A camera pod of about 2 kg hangs on the end of a horizontal tilt shaft. This part joins the two, from inside the pod. 300 are needed a year.

Datum: the outer face of the pod's side wall, on the shaft's axis; z into the pod.
- Shaft: 20 mm, ending at z = 14. A flat 1 mm deep faces down, centred at z = 8.5. An O-ring groove lies between z = 1.2 and 3.2 and needs a smooth bore round it.
- Pod wall: 3 mm, with a 32.1 mm hole and four countersunk M3 holes on a 42 mm circle, at 45° to the vertical, screwed from outside.
- A 7 mm hole in the pod's floor, below the flat, lets a key in; a vent plug then closes it.
- The camera's cables come out of the shaft's 13 mm bore, and beside the shaft they keep beyond z = 20. The pod is 79 mm high inside, but only 59 mm at this wall, between the screw ports in its corners.
- Torque: up to 6 N m.
- The pod must stay watertight and come off the shaft again.

One round part can centre the pod, seal it and lock it. I turn it from 6061 bar and leave it bare: only the end of its spigot sees the rain, and the alloy stands that.

A 32 mm spigot, 3 mm long, fills the hole in the pod's wall and sets the pod on the axis. Behind it a 52 mm flange lies flat against the wall's inside, on flange sealant. It's 11 mm thick and takes the four M3 screws in through threads. At 6 N m each carries 6 / 0.021 / 4 = 71 N. The threads open into the pod, so the screws go in with thread lock, which keeps water from creeping along them.

The 20 mm bore runs the full 14 mm. Its mouth has a 0.5 mm chamfer, so the O-ring slides in uncut and then seals on plain metal.

One radial M6 hole at z = 8.5 points down, in line with the key's hole. The flange leaves 16 mm of thread there. Tightened to 4 N m, the screw presses on the flat with about 3.3 kN. At a friction of 0.15 on both sides that holds roughly 9 N m, and undoing it frees the pod.

The model, in CadQuery:

```python
"""Pod hub. From the pod's outer face at z = 0 inward; x points up"""

import math
import cadquery as cq


def polar(radius, degrees):
    return radius * math.cos(math.radians(degrees)), radius * math.sin(math.radians(degrees))


def ring_of(radius, count, start=0):
    return [polar(radius, start + 360 * k / count) for k in range(count)]


HEAD_W = 120
POD_W = 98
POD_GAP = 5
POD_X = HEAD_W / 2 + POD_GAP + POD_W / 2
TILT_BEARING = (20, 37, 9)
POD_WALL = 3
POD_HUB = (32, 52, 14)
POD_HUB_SCREWS = ring_of(21, 4, 45)
TILT_END = POD_X - POD_W / 2 + POD_HUB[2]
POD_LOCK_X = TILT_END - 5.5

(spigot, flange_d, length), bore = POD_HUB, TILT_BEARING[0] / 2

hub = (
    cq.Workplane("XZ")
    .polyline([
        (bore + 0.5, 0),
        (spigot / 2 - 0.5, 0),
        (spigot / 2, 0.5),
        (spigot / 2, POD_WALL),
        (flange_d / 2, POD_WALL),
        (flange_d / 2, length - 0.5),
        (flange_d / 2 - 0.5, length),
        (bore, length),
        (bore, 0.5),
    ])
    .close()
    .revolve(360, (0, 0, 0), (0, 1, 0))
)

screws = (
    cq.Workplane("XY", origin=(0, 0, POD_WALL))
    .pushPoints(POD_HUB_SCREWS)
    .circle(3 / 2)
    .extrude(length - POD_WALL)
)
lock = (
    cq.Workplane("YZ", origin=(-flange_d / 2, 0, length + POD_LOCK_X - TILT_END))
    .circle(6 / 2)
    .extrude(flange_d / 2 - bore + 1)
)

result = hub.cut(screws).cut(lock)
```
